Integrators want somewhere to tie a light hose or cable beside a robot's turning column, clear of the casting. The column's top is a nearly flat iron platform with one M8 tapped hole. A screw plug, 30 mm across, has its middle 26 mm inward of that hole, and must stay free to come out. Straight out to the side the edge is 24 mm from the hole, and the last 17 mm of that are rounded off. The tie point should take an M8 bolt about 60 mm outside the edge and hold a pull of 50 N in any direction. The fitter should be able to aim it a little to either side. It lives indoors among dust and oil mist, and 60 are needed each year.

A flat strip does this without a bend. It is 104 × 20 × 4 mm with full-round ends and a 9 mm hole at either end, 84 mm apart, so the outer hole lands 60 mm past the edge. The ends are alike, and it can't be fitted the wrong way round. The inner end clears the plug by 1 mm, and being round about the screw, it still does when the strap is swung.

One screw holds it, so the fitter can swing it before tightening. A sideways pull of 50 N turns it with 4.2 Nm, which the friction under a tight M8 resists.

The weakest section is across the screw hole, where 11 × 4 mm remain. Taking the full lever there, 50 × 84 / 29 gives about 145 MPa, within mild steel's 235. Laser cutting makes outline and holes in one go, and powder coating keeps rust off.

The model, in build123d:

```python
"""Strap."""

import math
from dataclasses import dataclass
from build123d import *

HERE = Location()  # the origin
PITCH = {3: 0.5, 4: 0.7, 5: 0.8, 6: 1, 8: 1.25, 10: 1.5, 12: 1.75, 14: 1.5, 16: 2, 30: 1.5}  # coarse, but for M14 and M30, which are fine
TAP_DRILL = {3: 2.5, 4: 3.3, 5: 4.2, 6: 5, 8: 6.8, 10: 8.5, 12: 10.2, 14: 12.5, 16: 14, 30: 28.5}
CLEARANCE = {3: 3.4, 4: 4.5, 5: 5.5, 6: 6.6, 8: 9, 10: 11, 12: 13.5, 16: 17.5}
DRILL_POINT = 140


def polar(radius, angle):
    return radius * math.cos(math.radians(angle)), radius * math.sin(math.radians(angle))


def wrapped(circles, inset=0):
    """A line drawn anticlockwise round circles (x, y, r); one with a negative r dents it. For each arc: x, y, r, first angle, sweep."""
    circles = [(x, y, r - inset) for x, y, r in circles]
    leave = [math.degrees(math.atan2(y1 - y0, x1 - x0) - math.acos((r0 - r1) / math.hypot(x1 - x0, y1 - y0)))
             for (x0, y0, r0), (x1, y1, r1) in zip(circles, circles[1:] + circles[:1])]
    return [(x, y, r, leave[k - 1], (leave[k] - leave[k - 1]) % 360 - 360 * (r < 0)) for k, (x, y, r) in enumerate(circles)]


def outline(circles, inset=0):
    if len(circles) == 1:
        x, y, r = circles[0]
        return Face(Wire.make_circle(r - inset, Plane((x, y, 0), (1, 0, 0), (0, 0, 1))))
    arcs = [[Vector(x, y) + Vector(*polar(r, first + sweep * t)) for t in (0, 0.5, 1)] for x, y, r, first, sweep in wrapped(circles, inset)]
    return Face(Wire([edge for k, arc in enumerate(arcs) for edge in (Edge.make_line(arcs[k - 1][2], arc[0]), Edge.make_three_point_arc(*arc))]))


def section(points, plane=Plane.XZ):
    return plane * Face(Wire.make_polygon(points))


def spun(at, points):
    """A body of revolution about the z of at, from (radius, z) corners."""
    return Solid.revolve(section(points), 360, Axis.Z).moved(at)


@dataclass
class Holes:
    """Like holes: drilled, reamed, or tapped to depth. seat: a flat counterbore (diameter, height) that ends at the place. above: metal over the place. sink: a countersink."""

    name: str
    places: list
    d: float
    depth: float
    kind: str = "drill"
    seat: tuple = None
    above: float = 0
    sink: float = 0
    angle: float = DRILL_POINT
    past: float = 2  # the drill goes so much deeper than the reamer

    @property
    def drill(self):
        return {"drill": self.d, "tap": TAP_DRILL.get(self.d), "ream": self.d - 0.2}[self.kind]

    @property
    def drilled(self):
        return self.depth + {"drill": 0, "tap": 2 * PITCH.get(self.d, 0), "ream": self.past}[self.kind]

    @property
    def point(self):
        return self.drill / 2 / math.tan(math.radians(self.angle / 2))

    def solids(self):
        wall = [(self.seat[0] / 2, self.seat[1]), (self.seat[0] / 2, 0), (self.d / 2, 0)] if self.seat else [(self.d / 2, self.above)]
        wall = [(self.sink / 2 + 0.5, 0.5), (self.d / 2, (self.d - self.sink) / 2)] if self.sink else wall
        wall += [(self.d / 2, -self.depth)] + [(self.drill / 2, -self.depth), (self.drill / 2, -self.drilled)] * (self.kind != "drill")
        hole = spun(HERE, [(0, wall[0][1]), *wall, (0, -self.drilled - self.point)])
        return [hole.moved(place) for place in self.places]

    def threads(self):
        return [{"male": False, "d": self.d, "pitch": PITCH[self.d], "from": list(p.position), "to": list((p * Pos(0, 0, -self.depth)).position)}
                for p in self.places if self.kind == "tap"]


def cut(features):
    """Takes machined features off the piece that is being built: faces and seats, then holes."""
    for holes in (False, True):
        if solids := [solid for feature in features if isinstance(feature, Holes) == holes for solid in feature.solids()]:
            add(solids, mode=Mode.SUBTRACT)


STRAP = (104, 20, 4)
STRAP_OUTLINE = [(0, 0, STRAP[1] / 2), (STRAP[0] - STRAP[1], 0, STRAP[1] / 2)]
STRAP_CUTS = [Holes("Screw", [Pos(x, 0, STRAP[2]) for x, *_ in STRAP_OUTLINE], CLEARANCE[8], STRAP[2] + 1)]
circles = STRAP_OUTLINE
thickness = STRAP[2]
cuts = STRAP_CUTS

with BuildPart() as piece:
    extrude(outline(circles), thickness)
    cut(cuts)

result = piece.part
```
